A delivery robot's touch screen needs a rear housing that joins its front frame to the robot's roof; 200 a year are wanted, they are wiped with disinfectant, and someone may push the glass's upper edge with 50 N. The glass is tilted 25° from level, its upper edge 94 mm from its middle, and the front frame's rim lies 18 mm behind the glass's plane, 326 mm wide, reaching 101 mm up the screen from the glass's middle and 100 down it, where a deeper chin begins, with screw tabs at x ±141, 30 mm down and 70 mm up the screen. The roof lies level 54.5 mm below the middle of the glass, flat from 22 mm ahead of it to 30 behind and 110 to either side, then falling at 11° to the sides and at 25° to the front, where it lies parallel to the glass, 38 mm behind its plane; M4 nuts wait under it at x ±85, 12 mm ahead and 10 behind, the leads of display, camera and code reader rise 1 mm ahead, and the last two leave through the front.

The housing must close a wedge between a tilted frame and a roof that is flat in the middle and slopes at the front and sides. A moulded PC-ABS shell, nominally 3 mm thick (2.6 to 3.4), follows both without a joint. Only where the rear wall bends into the upper rim is it up to 5.3 mm thick, and may show a sink mark; the tool's core must follow the outside there at 3 mm.

Its sides lean in by 11 to 14° toward the roof and the front wall by 3°, so it leaves a straight-pull tool. Four bosses, 5.6 mm across at the rim and thicker below, take the frame's tapping screws in 2.3 mm pilots, 9 deep.

The push at the upper edge makes about 5.3 N m about the rear row of roof screws. With the rows 22 mm apart, that is 120 N a front screw, or about 4 MPa under an M4 button head on its 4.6 mm hole. The plastic bears that without washers.

These four holes and the 16 mm lead hole stand upright in the robot, 25° off the tool's pull, so they are drilled in a jig. A notch in the front wall passes the leads of camera and code reader.

CAD program (CadQuery, mm):

```python
"""Screen back.

The origin is the middle of the glass, with x across, y up the screen and z out of the glass.
The cap is the robot's roof. It, the roof screws and the lead are given upright in the robot, where SCREEN places the glass.
"""

import math
import cadquery as cq

WALL = 3                      # moulded PC-ABS
FRONT = -257
LIP_FRONT_Z, EAVE_Z, ROOF_Z = 1005, 1022, 1043
EAVE_HALF, EAVE_REAR, ROOF_HALF, ROOF_REAR = 232, 252, 120, 222
ROOF_BLEND = 0.2
TILT = 25
SCREEN = cq.Plane((0, -148, 1097.5), (1, 0, 0), (0, -math.sin(math.radians(TILT)), math.cos(math.radians(TILT))))
IN_SCREEN = cq.Location(SCREEN).inverse
BEZEL_HALF, BEZEL_TOP, BEZEL_DEPTH, BEZEL_R, CHIN_R = 163, 101, 18, 16, 44
BACK_FRONT = -99
STAND_SCREWS = [(x, y) for x in (-85, 85) for y in (-160, -138)]
SCREEN_LEAD = (0, -149)
BEZEL_SCREWS = [(x, y) for x in (-141, 141) for y in (-30, 70)]
SMALL_PILOT = 2.3             # for tapping screws 2.9


def tan(degrees):
    return math.tan(math.radians(degrees))


def plan(half, front, rear, front_r, rear_r, z=0):
    """A floor plan at height z, with its own radius at the front and rear corners."""
    return (
        cq.Workplane(origin=(0, 0, z))
        .moveTo(half, front + front_r)
        .lineTo(half, rear - rear_r)
        .tangentArcPoint((half - rear_r, rear), relative=False)
        .lineTo(rear_r - half, rear)
        .tangentArcPoint((-half, rear - rear_r), relative=False)
        .lineTo(-half, front + front_r)
        .tangentArcPoint((front_r - half, front), relative=False)
        .lineTo(half - front_r, front)
        .tangentArcPoint((half, front + front_r), relative=False)
        .close()
        .val()
    )


def brow_y(z):
    """The cap's front slope, which lies parallel to the screen."""
    return FRONT + (z - LIP_FRONT_Z) / tan(TILT)


def between(a, b, share):
    return [u + (v - u) * share for u, v in zip(a, b)]


def rim(row, k, share):
    """A point a share of the way round corner k of a plan (z, half width, front, rear, front radius, rear radius)."""
    z, half, front, rear, front_r, rear_r = row
    r, y = (rear_r, rear - rear_r) if k in (1, 2) else (front_r, front + front_r)
    x = half - r if k < 2 else r - half
    angle = math.radians(90 * (k - 1 + share))
    return cq.Vector(x + r * math.cos(angle), y + r * math.sin(angle), z)


def cap_body():
    """The cap's roof under the screen, whose upper crease is blended into the flat top."""
    eave = (EAVE_Z, EAVE_HALF, brow_y(EAVE_Z), EAVE_REAR, 42, 88)
    crease = (ROOF_Z, ROOF_HALF, brow_y(ROOF_Z), ROOF_REAR, 18, 18)
    top = (ROOF_Z, ROOF_HALF - 9, brow_y(ROOF_Z) + 5, ROOF_REAR - 9, 10, 10)
    foot = between(crease, eave, 3)           # the slopes run on below the screen's back
    shoulder = between(crease, eave, ROOF_BLEND)

    def blend(share):
        return between(between(shoulder, crease, share), between(crease, top, share), share)

    def arc(row, k):
        return cq.Edge.makeThreePointArc(rim(row, k, 0), rim(row, k, 0.5), rim(row, k, 1))

    def rib(k, end):
        return cq.Edge.makeBezier([rim(row, k, end) for row in (shoulder, crease, top)])

    faces = [cq.Face.makeFromWires(plan(*row[1:], row[0])) for row in (foot, top)]
    shares = (0.2, 0.4, 0.6, 0.8)
    for k in range(4):
        after = (k + 1) % 4
        # slopes
        faces.append(cq.Face.makeRuledSurface(arc(foot, k), arc(shoulder, k)))
        side = [rim(foot, k, 1), rim(foot, after, 0), rim(shoulder, after, 0), rim(shoulder, k, 1)]
        faces.append(cq.Face.makeFromWires(cq.Wire.makePolygon(side, close=True)))
        # blends
        border = cq.Wire.assembleEdges([arc(shoulder, k), rib(k, 1), arc(top, k), rib(k, 0)])
        inner = [rim(blend(v), k, u) for v in shares for u in shares]
        faces.append(cq.Face.makeNSidedSurface(border.Edges(), inner))
        faces.append(cq.Face.makeRuledSurface(rib(k, 1), rib(after, 0)))
    return cq.Solid.makeSolid(cq.Shell.makeShell(faces)).fix()


def creases(body):
    """A body's sharp edges."""
    sharp = []
    for edge in body.edges().vals():
        middle = edge.positionAt(0.5)
        normals = [face.normalAt(middle) for face in edge.ancestors(body.val(), "Face").Faces()]
        if math.degrees(normals[0].getAngle(normals[-1])) > 10:
            sharp.append(edge)
    return sharp


def screen_outline(inset, w, top=BEZEL_TOP, foot=-128):
    return plan(BEZEL_HALF - inset, foot + inset, top - inset, CHIN_R - inset, max(BEZEL_R - inset, 4), w)


cap = cap_body()


def back_body(wall=0):
    outlines = [
        screen_outline(wall, -BEZEL_DEPTH + bool(wall)),
        screen_outline(2 + wall, -28 + wall / 2, BEZEL_TOP - 1 - wall),
        screen_outline(14 + wall, -76, -22 - 1.2 * wall),
    ]
    body = cq.Workplane(obj=cq.Solid.makeLoft(outlines, True))
    if wall == WALL:
        body = body.edges().filter(lambda e: abs(e.Center().z + 28 - wall / 2) < 0.01).fillet(wall)
    front = cq.Plane((0, BACK_FRONT + wall, -BEZEL_DEPTH), (1, 0, 0), (0, 1, tan(3)))
    body = body.intersect(cq.Workplane(front).rect(800, 800).extrude(400))
    body = body.cut(cq.Workplane(obj=cap.moved(IN_SCREEN * cq.Location((0, 0, wall)))))
    if wall == WALL:
        corners = []
        for edge in creases(body):
            middle = edge.positionAt(0.5)
            if middle.z < -BEZEL_DEPTH and BACK_FRONT < middle.y < BEZEL_TOP / 2:
                corners.append(edge)
        body = body.newObject(corners).fillet(wall / 2)
    return body


def screen_back_moulding():
    back = back_body().cut(back_body(WALL))
    core = back_body(1)
    for x, y in BEZEL_SCREWS:
        boss = cq.Workplane(obj=cq.Solid.makeCone(3.4, 2.8, 50, cq.Vector(x, y, -BEZEL_DEPTH - 50)))
        back = back.union(boss.intersect(core))
    pilots = cq.Workplane(origin=(0, 0, -BEZEL_DEPTH)).pushPoints(BEZEL_SCREWS).circle(SMALL_PILOT / 2).extrude(-9)
    notch = ((-13, -BEZEL_DEPTH), (-11, -30), (11, -30), (13, -BEZEL_DEPTH))
    way = cq.Workplane("XZ", origin=(0, BACK_FRONT - 2, 0)).polyline(notch).close().extrude(-8)     # way for the leads of camera and code reader
    return back.cut(pilots).cut(way)


def make_screen_back():
    # where the screws and leads pass the floor of the screen's back, upright in the robot
    floor = cq.Plane(IN_SCREEN * cq.Location((0, 0, ROOF_Z + WALL)))
    screws = cq.Workplane(floor).pushPoints(STAND_SCREWS).circle(4.6 / 2).extrude(1.5 * WALL, both=True)
    lead = cq.Workplane(floor).pushPoints([SCREEN_LEAD]).circle(16 / 2).extrude(1.5 * WALL, both=True)
    return screen_back_moulding().cut(screws).cut(lead)


result = make_screen_back()
```
